Four relay poles stand side by side, each switching 3 A at 250 V AC. Keep the small arc of one from reaching the next. Take x from the middle of the poles, y rearward from the rear face of the base's front ledge, z upward from that ledge.

The contact posts, 2.6 mm wide, stand at x ±2.2 and ±6.6, in rows at y 1.4 and 5.5, and end at z 3.6. The contacts are at z 2.1. The base has two slots open to the front, 0.59 mm wide, at x ±4.4, y 6.3 to 7.8, z 0.6 to 2.14. Between the poles it has ribs 0.8 mm thick, level with the ledge, that run back from it to y 6.4. A moving flag leaves free x ±4.9 and heights up to z 5.5; the cover's wall is at y −1.2. The part goes in from the front, after the contacts are adjusted. V-0 plastic, two million a year.

The part has to slide in between finished contacts, so it is a comb: one front plate with three partitions pointing back, at x −4.4, 0 and 4.4. It is moulded in PA6 V0 and leaves its mould in the same direction.

Posts of neighbouring poles stand 1.8 mm apart. Partitions 0.8 mm thick leave 0.5 mm on each side. They run 6.3 mm back, past the rear posts, and stand 5.2 mm high, which is 1.6 mm above the posts' ends and 0.3 mm below the flag at its lowest. Half a degree of draft thins them toward the rear.

The two outer partitions end in tenons 0.65 mm thick and 1.5 mm long. In the 0.59 mm slots they hold by a press fit, with no further fastener. Their ends are chamfered 0.15 mm to find the slots.

CAD program (build123d, mm):

```python
"""Arc shield, drawn upside down: the brief's datum lies at y -11.3, z 34.9, and its heights count toward -z."""

from build123d import *

DRAFT = 0.5
PLAY = 0.1
SIDES = (-1, 1)
PITCH = 4.4
BETWEEN = [-PITCH, 0, PITCH]
LEDGE_Y, LEDGE_Z = -11.3, 34.9
SHIELD_T, SHIELD_Z, SHIELD_BACK = 0.8, 29.7, -5
TENON_T = 0.65
TENON_L = 1.5
TENON_Z = (32.7, 34.3)


def about(middle, size):
    return middle - size / 2, middle + size / 2


def slab(xs, ys, zs, r=0, taper=0, mode=Mode.ADD):
    """A rectangle with corners r, extruded from the first height to the second."""
    plane = Plane((sum(xs) / 2, sum(ys) / 2, zs[0]), (1, 0, 0), (0, 0, zs[1] - zs[0]))
    with BuildPart() as block:
        with BuildSketch(plane):
            Rectangle(abs(xs[1] - xs[0]), abs(ys[1] - ys[0]))
        extrude(amount=abs(zs[1] - zs[0]))
        if taper:
            draft(block.faces().sort_by(Axis.Z)[1:-1], plane, taper)
        if r:
            fillet(block.edges().group_by(Axis.Z)[1], r)
    add(block.part, mode=mode)


def both_sides(half):
    """A symmetric outline from its right half."""
    return half + [(-u, v) for u, v in reversed(half)]


half = PITCH + SHIELD_T / 2
with BuildPart() as shield:
    with BuildSketch(Plane.XZ.offset(-LEDGE_Y)) as front:
        Polygon(*both_sides([(half, SHIELD_Z), (half, LEDGE_Z)]), align=None)
        fillet(front.vertices().group_by(Axis.Y)[0], 0.35)
    extrude(amount=SHIELD_T + PLAY)
    with BuildSketch(Plane.XZ.offset(-LEDGE_Y)):
        with Locations([(x, (SHIELD_Z + LEDGE_Z) / 2) for x in BETWEEN]):
            RectangleRounded(SHIELD_T, LEDGE_Z - SHIELD_Z, 0.35)
    extrude(amount=LEDGE_Y - SHIELD_BACK, taper=DRAFT)
    for s in SIDES:  # tenons, pressed in from the front once the contacts are set
        slab(about(s * PITCH, TENON_T), (SHIELD_BACK, SHIELD_BACK + TENON_L), TENON_Z)
    chamfer(shield.edges().group_by(Axis.Y)[-1], 0.15)

result = shield.part
```
